- Grips the rear of a quadcopter's battery and gives both of its plugs a fixed place.
- Datum: middle of the upper face of the plate that the battery lies on; x to the right, z up.
- Plate: 1.5 mm thick, notched to 16.0 mm wide over a length of 5.2 mm. The holder is threaded on over the plate's end; no screws.
- Battery: 15.6 mm wide, 12.2 to 13.0 mm high, its long edges rounded to a 2 mm radius, slid in from the rear. It needs 2.1 N of hold here.
- Craft's XT30 plug: body 5.2 x 10.2 mm, facing the rear, removable.
- Battery's balance plug: 8.2 x 4.1 mm, with two keys 0.9 mm wide and 0.7 mm high on top, 4.4 mm apart. Parked by hand for flight.
- A propeller sweeps under the left side beyond about x = -14, up to z = -0.5.
- Rigid filament; 200 a year.

Three grips go into one PETG print, 5 mm deep and printed solid and flat, so the beads run round every opening.

The battery sits in a closed loop 12.0 mm high inside. A bowed strap under the plate, 0.8 mm thick, gives way as the battery lifts the loop by about 0.5 mm.

The XT30 stands upright at x = -11.8. Upright, its sleeve reaches only to x = -15.5, and its underside is 5.1 mm above the plate, so it clears the propeller by more than 5 mm. The sleeve has 0.15 mm of play all round and six ribs that bite 0.05 mm, so the plug is pushed in without glue.

The balance plug's pocket sits over the loop. It is 8.5 mm wide but only 4.05 mm high, so it squeezes the 4.1 mm body. Two round grooves in its roof clear the keys. Battery and balance plug both enter by chamfers on the rear face.

The part in FreeCAD (millimetres):

```python
"""Rear holder, drawn flat as it prints: x to the right, y up from the plate's upper face, z to the rear from the holder's front face."""

import math
import FreeCAD as App
import Part
from FreeCAD import Vector

TOP_T = 1.5
NOTCH_HALF = 8
NOTCH_PLAY = 0.1
PLAY = 0.15
RIB_R = 0.5
RIB_GRIP = 0.05
PACK_H = 12.5
PACK_GRIP = 0.5  # the pack lifts each loop by this against its bow, which also takes a pack 0.3 thinner or 0.5 thicker
HOLDER_W, HOLDER_H, HOLDER_WALL, HOLDER_UNDER = 5, PACK_H - PACK_GRIP, 1.3, 2.4
HOLDER_IN, HOLDER_BELLY, HOLDER_LIP = 7.9, 8.7, 7.6  # half widths inside: at the strap, low down, and at the lips on the plate
HOLDER_FOOT, HOLDER_HEAD = 10.2, 9.1  # half widths outside
HOLDER_KNEE, HOLDER_BEVEL, HOLDER_R, HOLDER_BLEND, LIP_H = 2.2, 0.8, 0.4, 0.8, 0.4
BOW_T, BOW_HALF, HEEL_R = 0.8, 8.7, 0.7  # the loop's bowed strap under the plate and its two heels are its spring
NIB_H, NIB_SLOPE = 0.9, 30  # how far each leg reaches down into its notch, and slopes on to the heel
PACK_LEAD_IN, PLUG_LEAD_IN, LEAD_IN_ANGLE = 0.4, 0.3, 30  # on the rear faces
XT_W = 5.2
XT_H = 10.2
XT_R = 0.5
XT_PITCH = 5
XT_X, XT_Z, XT_BEVEL, XT_WALL = -11.8, 11.3, 1.2, 0.95  # its axis, from the middle of the top plate's face
XH_W = 8.2
XH_T = 4.1
POCKET_X, POCKET_SILL, POCKET_WALL, POCKET_RIDGE, RIDGE_R, RIDGE_WALL = 2, 1.5, 1.2, 2.2, 0.9, 0.9


def both_sides(half):
    """A right half outline of corners (x, y, radius), completed by its mirror image."""
    return half + [(-x, y, r) for x, y, r in reversed(half)]


PACK_WINDOW = [(HOLDER_BELLY, HOLDER_KNEE, HOLDER_R), (HOLDER_IN, HOLDER_H - HOLDER_WALL, HOLDER_R),
               (HOLDER_IN - HOLDER_WALL, HOLDER_H, HOLDER_R)]  # right half
POCKET_W, POCKET_H, POCKET_FLOOR = XH_W + 2 * PLAY, XH_T - RIB_GRIP, HOLDER_H + POCKET_SILL
RIB_IN = RIB_R - RIB_GRIP  # from the face that a rib grips to the rib's axis


def rounded_wire(corners, z=0, grow=0, crown=None):
    """A closed wire round counterclockwise corners (x, y, radius), grown outwards; its last side can bow up to a crown."""
    points = [Vector(x, y, z) for x, y, r in corners]
    count = len(points)
    arcs = []
    for i, (x, y, r) in enumerate(corners):
        before = (points[i] - points[i - 1]).normalize()
        after = (points[(i + 1) % count] - points[i]).normalize()
        n1, n2 = Vector(before.y, -before.x, 0), Vector(after.y, -after.x, 0)
        r = math.copysign(r, before.x * after.y - before.y * after.x)  # negative in a hollow corner
        centre = points[i] - (n1 + n2) * (r / (1 + n1.dot(n2)))
        middle = (n1 + n2).normalize()
        arcs.append((r, [centre + n * (r + grow) for n in (n1, middle, n2)]))
    edges = []
    for i, (r, (start, middle, end)) in enumerate(arcs):
        if r:
            edges.append(Part.Arc(start, middle, end).toShape())
        following = arcs[(i + 1) % count][1][0]
        if crown is not None and i == count - 1:
            edges.append(Part.Arc(end, Vector(0, crown, z), following).toShape())
        else:
            edges.append(Part.LineSegment(end, following).toShape())
    return Part.Wire(edges)


def prism(wire):
    return Part.Face(wire).extrude(Vector(0, 0, HOLDER_W))


def plug_window():
    left, right = POCKET_X - POCKET_W / 2, POCKET_X + POCKET_W / 2
    top = POCKET_FLOOR + POCKET_H
    return [(left, POCKET_FLOOR, HOLDER_R), (right, POCKET_FLOOR, HOLDER_R), (right, top, HOLDER_R), (left, top, HOLDER_R)]


def lead_in(window, wide):
    """What a chamfer round a window takes from a holder's rear face."""
    depth = wide / math.tan(math.radians(LEAD_IN_ANGLE))
    return Part.makeLoft([rounded_wire(window, HOLDER_W - depth), rounded_wire(window, HOLDER_W, wide)], True, True)


def xt30_section(more=0.0):
    """The keyed section of an XT30 plug: square at the plus pole, bevelled at the minus pole."""
    w, h, bevel = XT_W / 2 + more, XT_H / 2 + more, XT_BEVEL + 0.6 * more
    r = XT_R + max(more, 0)
    section = both_sides([(w - bevel, -h, r), (w, bevel - h, r), (w, h, r)])
    return [(XT_X + x, XT_Z + y, r) for x, y, r in section]


def holder_outside():
    """Outline of the pack holder with the plugs' sleeve and pocket; y = 0 is the top plate's upper face."""
    low = -TOP_T - HOLDER_UNDER
    strap, sleeve, eaves = HOLDER_H + HOLDER_WALL, XT_Z - XT_H / 2 - PLAY - XT_WALL, POCKET_FLOOR + POCKET_H + POCKET_WALL
    left, right = (POCKET_X + side * (POCKET_W / 2 + POCKET_WALL) for side in (-1, 1))
    leg = HOLDER_FOOT - (HOLDER_FOOT - HOLDER_HEAD) * (sleeve - 1) / (HOLDER_H - 1)  # half width at the sleeve's lower end
    foot = [(BOW_HALF, low, 0), (HOLDER_FOOT - HOLDER_BEVEL, low, 0), (HOLDER_FOOT, low + HOLDER_BEVEL, 0), (HOLDER_FOOT, 1, 0)]
    corners = foot + [(HOLDER_HEAD, HOLDER_H, 0), (HOLDER_HEAD - HOLDER_WALL, strap, 0)]
    # pocket for the balance plug
    corners += [(right, strap, 0), (right, eaves, HOLDER_R), (left, eaves, HOLDER_R), (left, strap, HOLDER_BLEND)]
    # sleeve for the power plug
    corners += [(XT_X + XT_W / 2 + PLAY + XT_WALL, strap, HOLDER_BLEND)]
    corners += xt30_section(PLAY + XT_WALL)[2:]
    corners += [(-leg, sleeve, HOLDER_BLEND)]
    corners += [(-x, y, r) for x, y, r in reversed(foot)]
    return rounded_wire(corners, crown=-TOP_T - BOW_T)


def holder_inside():
    """Inside of the pack holder."""
    low, crown, edge, heel = -TOP_T - HOLDER_UNDER, -TOP_T, NOTCH_HALF + NOTCH_PLAY, HOLDER_FOOT - BOW_T
    slope_end = -NIB_H - (heel - edge) * math.tan(math.radians(NIB_SLOPE))
    corners = both_sides([(heel, low + BOW_T, HEEL_R), (heel, slope_end, HEEL_R), (edge, -NIB_H, 0), (edge, 0, 0),
                          (HOLDER_LIP, 0, 0), (HOLDER_LIP, LIP_H, 0), *PACK_WINDOW])
    return rounded_wire(corners, crown=crown)


def make_rear_holder():
    ridges = [Vector(POCKET_X + side * POCKET_RIDGE, POCKET_FLOOR + POCKET_H, 0) for side in (-1, 1)]
    holder = prism(holder_outside())
    # ridges over the plug's two keys
    holder = holder.fuse([Part.makeCylinder(RIDGE_R + RIDGE_WALL, HOLDER_W, p) for p in ridges]).removeSplitter()

    holder = holder.cut(prism(holder_inside()))

    # ribs on its sides and ends
    ribs = [Vector(XT_X + i * (XT_W / 2 + RIB_IN), XT_Z + j * XT_PITCH / 2, 0) for i in (-1, 1) for j in (-1, 1)]
    ribs += [Vector(XT_X, XT_Z + j * (XT_H / 2 + RIB_IN), 0) for j in (-1, 1)]
    plug = prism(rounded_wire(xt30_section(PLAY)))
    holder = holder.cut(plug.cut([Part.makeCylinder(RIB_R, HOLDER_W, p) for p in ribs]))

    holder = holder.cut(prism(rounded_wire(plug_window())))
    for p in ridges:
        holder = holder.cut(Part.makeCylinder(RIDGE_R, HOLDER_W, p))
    holder = holder.removeSplitter()

    holder = holder.cut(lead_in(both_sides(PACK_WINDOW), PACK_LEAD_IN))
    holder = holder.cut(lead_in(plug_window(), PLUG_LEAD_IN))
    return holder.removeSplitter()


result = make_rear_holder()
Part.show(result)
```
